- Covers the leads that run from a grapple's contacts down through its deck.
- Datum: the deck, z = 0, and the grapple's axis. Sizes in mm.
- Contacts: a round boss, Ø63 from z = 34 up.
- Underneath: an aluminium leg 14 wide, running out to radius 45, its top at z = 29. An M4 screw at radius 39 goes through it and must clamp it metal to metal.
- Leads: three of Ø3, passing beside the leg to a slot 28 × 8 in the deck, centred at radius 50.5.
- Outside: a ring with its inner edge at radius 59.
- The fixture's opening comes down round the duct, at radius 62.5, up to 8 off centre.
- Key: a grapple that arrives wrongly turned must be stopped by this cover meeting a Ø6 pin at radius 44, whose tip reaches z = 32.
- Number: 8 a year, no moulds.

This is a thin hood with an odd inside, eight a year, so it is printed in PA12 with 2 mm walls.

It fills the gap from radius 32 to 58, leaving 0.5 mm to the boss and 1 mm to the ring. Outside it is 31 mm wide. That leaves 6.5 mm on each side of the leg, enough for two Ø3 leads abreast. It is open below and toward the boss.

Nylon would creep under the leg's screw. The screw therefore clamps through a steel sleeve 4 mm long and a washer, in a Ø13 post; the washer's rim only holds the nylon down. Leg, sleeve, washer and head add up to z = 37.8, so the top is at 38 and the head is sunk. That also puts the top 6 mm above the key pin's tip.

The outer top edge slopes back by 14 mm at 45°, so that a fixture arriving off centre clears it. At 8 off centre the opening's edge is at radius 62.5 - 8 = 54.5, where the duct is 27.5 high. The fixture's teeth let it be that far off only down to z = 31. At z = 25 they leave it less than 4.5, so the edge is then outside radius 58, and the upright wall ends below it, at z = 24.

CAD program (CadQuery, mm):

```python
"""Cable duct. Covers the contacts' leads and the aluminium leg, which lies on +x here. The deck is at z = 148, so heights are 148 more than in the brief."""

import cadquery as cq

BODY_END = 148
GUIDE_IN = 59
KNEE = (56, 156)
PAST_CENTRE = 1
CARRIER_SHUT = KNEE[1] + PAST_CENTRE
CARRIER_TOP = 10.5
SPIDER_Z = (CARRIER_SHUT + CARRIER_TOP, 177)
BOSS_R = 31.5
DUCT_W, DUCT_TOP, DUCT_SLOPE = 31, 186, 14
LIMITER_D = 7
LIMITER_L = 4
WASHER_D = 9
LIMITER_END = SPIDER_Z[1] + LIMITER_L

near, far, wall = BOSS_R + 0.5, GUIDE_IN - 1, 2
screw = (39, 0)


def block(far, top, slope, width):
    """A block on the deck with its outer top edge broken."""
    return (
        cq.Workplane("XZ")
        .polyline([(near, BODY_END), (far, BODY_END), (far, top - slope), (far - slope, top), (near, top)])
        .close()
        .extrude(width / 2, both=True)
    )


duct = block(far, DUCT_TOP, DUCT_SLOPE, DUCT_W).cut(
    block(far - wall, DUCT_TOP - wall, DUCT_SLOPE - 1, DUCT_W - 2 * wall)
)
boss = (
    cq.Workplane("XY", origin=(*screw, SPIDER_Z[1]))
    .circle((WASHER_D + 4) / 2)
    .extrude(DUCT_TOP - wall + 0.2 - SPIDER_Z[1])
)

result = (
    duct.union(boss)
    .copyWorkplane(cq.Workplane("XY", origin=(*screw, DUCT_TOP)))
    .cboreHole(LIMITER_D + 0.4, WASHER_D + 0.6, DUCT_TOP - LIMITER_END, depth=DUCT_TOP - SPIDER_Z[1])
)
```
